The shaft that swings a walking robot's leg has its rear bearing in this plate, and a potentiometer behind it reads the leg's angle.

All positions are from the shaft's axis.
- Rear bearing: 6 x 13 x 5 mm, put in from the potentiometer's side. It bears up to about 190 N.
- Potentiometer: flat on the plate, two M2 screws 23 mm apart, level with the axis.
- The gearbox of the hip's motor, 22 mm across, passes through 24 mm below the axis. It is held elsewhere and must not touch.
- Two side sheets stand 30 mm apart with the plate between them. Each has M3 screws 10.5 mm above and 39 mm below.
- Six plates a year; the robot's mass is limited.

This plate supports a lightly loaded bearing and leaves the motor alone, so most of the work is in the clearances. The gearbox gets a 24 mm hole, 1 mm clear all round. That still leaves 5.5 mm of metal below the bearing's seat.

I mill it from 6061-T6, 6 mm thick: 5 mm for the bearing and a 1 mm lip, 11.5 mm in bore, that the outer ring stops against. The thickness also takes M3 threads in both edges, 8 mm deep, so the side sheets screw straight on without brackets. Above and below these threads the plate ends after 3.5 mm.

The potentiometer's M2 holes are tapped right through, 11.5 mm either side of the axis and clear of the bearing. Between the shaft and the gearbox the sides are cut in to a waist about 20 mm wide, which takes off mass where no screw needs it.

The part in CadQuery (millimetres):

```python
"""Hip inner plate."""

import cadquery as cq

PITCH = {2: 0.4, 2.5: 0.45, 3: 0.5, 4: 0.7, 6: 1, 8: 1}
LEAD_IN = 0.3
SEAT_GRIP = 0.005
HIP_CENTRES = 24
HIP_MOTOR_D = 22
PLATE_T = 6
EDGE_THREAD = 8
CHEEK_GAP = 30
HIP_PLATE_TOP, HIP_PLATE_BOTTOM, HIP_PLATE_SCREWS = 14, -42.5, (10.5, -39)
HIP_WAIST = [(CHEEK_GAP / 2, -17, 4), (9, -9.5, 3.5), (CHEEK_GAP / 2, -2.5, 2)]  # it lightens the plate between the shaft and the gearbox
BACK_BEARING = (6, 13, 5)
BACK_LIP_D = 11.5
HIP_MOTOR_HOLE = HIP_MOTOR_D + 2
POT_HOLES = 23


def outline(corners):
    """A face from (x, y, corner radius)."""
    points = [corner[:2] for corner in corners]
    sketch = cq.Sketch().polygon(points + points[:1])
    for x, y, radius in corners:
        sketch = sketch.reset().vertices(cq.selectors.NearestToPointSelector((x, y, 0))).fillet(radius)
    return sketch.reset()


def turned(*points):
    """A piece that is turned about Z, from its half section (radius, z)."""
    return cq.Workplane("XZ").polyline(points).close().revolve(360, (0, 0), (0, 1))


def tap_drill_depth(size, thread):
    return thread + 4 * PITCH[size] + 0.5


def tapped(size, thread):
    """A blind tapped hole below z = 0: the thread, and the tap drill beyond it."""
    core, depth = (size - PITCH[size]) / 2, tap_drill_depth(size, thread)
    return turned((0, 0), (size / 2, 0), (size / 2, -thread), (core, -thread), (core, -depth), (0, -depth - 0.6 * core))


def seat(diameter, depth, grip=SEAT_GRIP):
    """A seat for a bearing or a hub below z = 0, with its lead-in."""
    r = (diameter - grip) / 2
    return turned((0, 0), (r + LEAD_IN, 0), (r, -LEAD_IN), (r, -depth), (0, -depth))


HIP_MOTOR_AT = (0, -HIP_CENTRES)
HIP_PLATE_SIDE = [(CHEEK_GAP / 2, HIP_PLATE_BOTTOM, 1), *HIP_WAIST, (CHEEK_GAP / 2, HIP_PLATE_TOP, 1)]
HIP_PLATE = HIP_PLATE_SIDE + [(-x, y, radius) for x, y, radius in HIP_PLATE_SIDE[::-1]]


def hip_plate(bearing_size, lip):
    part = (
        cq.Workplane("XY")
        .placeSketch(outline(HIP_PLATE))
        .extrude(PLATE_T)
        .pushPoints([(0, 0)])
        .circle(lip / 2)
        .cutThruAll()
    )
    bearing, hole = seat(*bearing_size[1:]), tapped(3, EDGE_THREAD)
    part = part.cut(bearing.translate((0, 0, PLATE_T)))
    for way in (-1, 1):
        side_hole = hole.rotate((0, 0, 0), (0, 1, 0), way * 90)
        for y in HIP_PLATE_SCREWS:
            part = part.cut(side_hole.translate((way * CHEEK_GAP / 2, y, PLATE_T / 2)))
    return part


result = (
    hip_plate(BACK_BEARING, BACK_LIP_D)
    .pushPoints([HIP_MOTOR_AT])
    .circle(HIP_MOTOR_HOLE / 2)
    .cutThruAll()
    .pushPoints([(-POT_HOLES / 2, 0), (POT_HOLES / 2, 0)])
    .circle(2 / 2)
    .cutThruAll()
)
```
